This tube is the pressure wall of a small air cylinder in a model aircraft retract, working at 7 bar and 10 bar at most. It holds two screwed caps with their faces 36 mm apart. From the rear face, the rear cap has an 8.7 mm pilot to 0.7 mm, a 7 x 1 O-ring on a 7.1 mm neck to 2.0 mm, and an M8.5 x 0.5 thread to 4.4 mm. The front cap has an M9 x 0.5 thread from 1.3 to 3.7 mm in. A 7.94 mm piston with an O-ring 8.25 mm across when fitted goes in from the front. That ring works between 5.5 and 24.4 mm from the rear face. A return spring pushes the front cap outward with 23 N. The side walls leave a 13.4 mm gap. Quantity: 1,200 a year.

Hollow brass bar, 10 mm outside, comes close to finished, resists damp and reams to a smooth bore for a rubber ring. At 10 bar the thinnest pressed wall, 0.65 mm at the rear seal, sees 1 MPa x 4.35 / 0.65 = 6.7 MPa, so the threads set the wall, not the pressure. It is sawn, faced to 36 mm, bored and tapped at each end, then reamed through to 8 mm, which also clears the rear tap's burrs. The reamer passes 0.25 mm inside the front thread's core, so the boring tool goes over that thread once more at 8.5 mm after tapping, or its burrs could cut the piston ring on the way in.

The ends differ on purpose. The front thread's core is 8.5 mm, so the 8.25 mm piston ring passes it, and a 25 degree cone then squeezes it into the bore. The rear thread's core equals the bore, so the ring can work close behind it.

At the rear, an 8.7 mm plain land seals the cap ring. That ring is 9.1 mm across when fitted, so the mouth opens to 9.4 mm over 1 mm and nothing shaves the rubber.

The part in CadQuery (millimetres):

```python
"""Cylinder tube."""

from math import radians, tan
import cadquery as cq

LEAD_IN = 0.3
REAR_THREAD, FRONT_THREAD, CAP_PITCH = 8.5, 9, 0.5  # the piston's O-ring goes in through the wider one
TUBE_D, TUBE_L = 10, 36
BORE = 8
TUBE_LAND_L, TUBE_THREAD_L, TUBE_CORE_L = 1.4, 4.5, 5.3  # depths from the front end
PILOT_L = 0.7  # on the rear cap; it keeps the O-ring beyond the lead-in
REAR_LAND_L, REAR_THREAD_L = TUBE_LAND_L + PILOT_L, TUBE_THREAD_L + PILOT_L  # depths from the rear end
REAR_LAND_D, FRONT_LAND_D = REAR_THREAD + 0.2, FRONT_THREAD + 0.1  # plain mouths; the rear one seals
BORE_LEAD_ANGLE = 25
SEAL_LEAD_L, SEAL_LEAD_ANGLE = 1, 20  # opens the rear mouth wider than the fitted O-ring


def half_section(points):
    """A closed outline of (radius, height) points, to be revolved about Z."""
    return cq.Workplane("XZ").polyline(points).close()


def tube_mouth(lead_l, lead_angle, land_d, land_l, thread_d, thread_l):
    """An end of the tube, (radius, depth): lead-in, plain land, thread down to its core."""
    return [(land_d / 2 + lead_l * tan(radians(lead_angle)), 0), (land_d / 2, lead_l), (land_d / 2, land_l),
            (thread_d / 2, land_l), (thread_d / 2, thread_l), ((thread_d - CAP_PITCH) / 2, thread_l)]


FRONT_MOUTH = tube_mouth(LEAD_IN, BORE_LEAD_ANGLE, FRONT_LAND_D, TUBE_LAND_L, FRONT_THREAD, TUBE_THREAD_L)
REAR_MOUTH = tube_mouth(SEAL_LEAD_L, SEAL_LEAD_ANGLE, REAR_LAND_D, REAR_LAND_L, REAR_THREAD, REAR_THREAD_L)


def bore_lead_in():
    """Behind the front thread, (radius, depth): chip room, and the cone that leads the piston's O-ring into the bore."""
    core = FRONT_THREAD - CAP_PITCH
    return [(core / 2, TUBE_CORE_L), (BORE / 2, TUBE_CORE_L + (core - BORE) / 2 / tan(radians(BORE_LEAD_ANGLE)))]


front = [(r, TUBE_L - depth) for r, depth in reversed(FRONT_MOUTH + bore_lead_in())]
tube = half_section([(TUBE_D / 2, 0), *REAR_MOUTH, *front, (TUBE_D / 2, TUBE_L)]).revolve(360, (0, 0, 0), (0, 1, 0))

result = tube
```
